- Waist axle of a toy robot, put in from behind by a child. The torso leans about 5 degrees each way on it.
- Datum: the face that its head bears on. It first passes two plates, 5 mm together, with 9.5 mm holes.
- It then enters a post with a 9.3 mm bore. One turn of inside thread stands there, from about 6 to 10.5 mm past the datum: 3 mm pitch, 40 degree trapezoid, 7.3 mm inside.
- The post ends 20 mm from the datum, and the tip should show there, flush and coloured.
- The driver has a 5.6 mm square bit, 5 mm long.
- Finger-tight clamping is 35 N.
- The series uses 15 mm bolt heads.
- 50,000 a year.

A moulded PP bolt gives the coloured tip without paint and is kind to fingers. The shank is 20 mm long, to end flush. The thread is 9 mm outside and 7 mm at its root, and its grooves begin 6 mm under the head, where the post's thread begins.

A full round thread would lock in a split mould. Two flats, 6.8 mm apart, interrupt each groove at the parting, so the halves open freely. A slide forms the square socket, 6 mm wide and 4.5 deep.

The socket runs on as a 3 mm core almost to the tip. This leaves about 2 mm of wall at the root instead of a thick mass that would sink. About 31 mm² remains, so 35 N makes 1.1 MPa.

The head is 15 mm across and 6 mm high, and the tip tapers to find the hole.

The model, in build123d:

```python
"""Long bolt."""

from functools import cache
from math import radians, tan
from build123d import *

HOLE = 9.5
T = 2.5  # each of the two plates that the bolt passes
DRAFT, CORE_DRAFT = 1, 0.6
THREAD, LEAD, FLANK = 9, 3, 20
ROOT_D, FLATS = 7, 6.8
THREAD_PLAY, FLANK_PLAY = 0.3, 0.2  # on the diameter, and along the axis
SHOULDER_DRAFT = 1.5  # of faces square to the axis of a bolt or pin, whose mould parts along it
HEAD_D, HEAD_H, HEAD_R = 15, 6, 1.2
TIP_D = 6
LONG_BOLT_L = 20
BOLT_RUN_OUT = 2 * T + 1
SOCKET, SOCKET_DEPTH = 6, 4.5
CORE_D, CORE_FLOOR = 3, 1.8  # shanks are hollow
LEAN, DISH = tan(radians(CORE_DRAFT)), tan(radians(SHOULDER_DRAFT))


def flatted(d, across):
    """A circle with two flats toward -x and +x, drafted both ways from y = 0: the section of the shank."""
    x = across / 2
    with BuildSketch() as section:
        Circle(d / 2)
        Polygon((x, 0), (x - d * LEAN, d), (d * LEAN - x, d), (-x, 0), (d * LEAN - x, -d), (x - d * LEAN, -d), align=None, mode=Mode.INTERSECT)
    return section.sketch


def wound(corners, turn):
    """A section in x and z, swept from +x along that many degrees of the thread."""
    with BuildPart() as part:
        with BuildSketch(Plane.XZ):
            Polygon(*corners, align=None)
        with BuildLine():
            Helix(LEAD, LEAD * turn / 360, THREAD / 2)
        sweep(is_frenet=True)
    return part.part


def thread_section(inner, outer, play):
    """A trapezoid between two radii that fills half the lead and the given play, at the middle of the flanks that bear."""
    middle = (THREAD + ROOT_D + THREAD_PLAY) / 4
    a, b = (LEAD / 4 + play / 2 + (r - middle) * tan(radians(FLANK)) for r in (inner, outer))
    return [(inner, -a), (outer, -b), (outer, b), (inner, a)]


@cache
def thread_groove():
    """Half a turn of a shank's groove, from one flat to the other."""
    return wound(thread_section(ROOT_D / 2, THREAD / 2 + 0.2, FLANK_PLAY / 2), 180)


def shank(length, run_out):
    """A threaded shank from z = 0 down, with its flats toward -x and +x and a lead-in at its tip."""
    r, tip, groove = THREAD / 2, TIP_D / 2, thread_groove()
    with BuildPart() as part:
        with BuildSketch(Plane.XZ):
            Polygon((0, -length), (tip, tip * DISH - length), (r, r - tip - length), (r, 0), (0, 0), align=None)
        revolve(axis=Axis.Z)
        extrude(flatted(HOLE, FLATS), amount=length + 1, dir=(0, 0, -1), mode=Mode.INTERSECT)
        for k in range(1, int(2 * (length - run_out) / LEAD) + 3):
            with Locations(Pos(0, 0, -run_out - k * LEAD / 2) * Rot(0, 0, 180 * k)):
                add(groove, mode=Mode.SUBTRACT)
    return part.part


length = LONG_BOLT_L

r, stem = HEAD_D / 2, shank(length, BOLT_RUN_OUT)
with BuildPart() as part:
    with BuildSketch(Plane.YZ) as section:
        Polygon((0, 0), (HOLE / 2 + 0.5, 0), (r, (r - HOLE / 2) * DISH), (r, HEAD_H), (0, HEAD_H), align=None)
        fillet(section.vertices().sort_by_distance((r, HEAD_H, 0))[0], HEAD_R)
    revolve(axis=Axis.Z)
    add(stem)
    with BuildSketch(Plane.XY.offset(HEAD_H)):
        RectangleRounded(SOCKET, SOCKET, 0.5)
    extrude(amount=-SOCKET_DEPTH, taper=DRAFT, mode=Mode.SUBTRACT)
    with BuildSketch(Plane.XY.offset(HEAD_H - SOCKET_DEPTH)):
        Circle(CORE_D / 2)
    extrude(amount=-(HEAD_H - SOCKET_DEPTH + length - CORE_FLOOR), taper=CORE_DRAFT, mode=Mode.SUBTRACT)

result = part.part
```
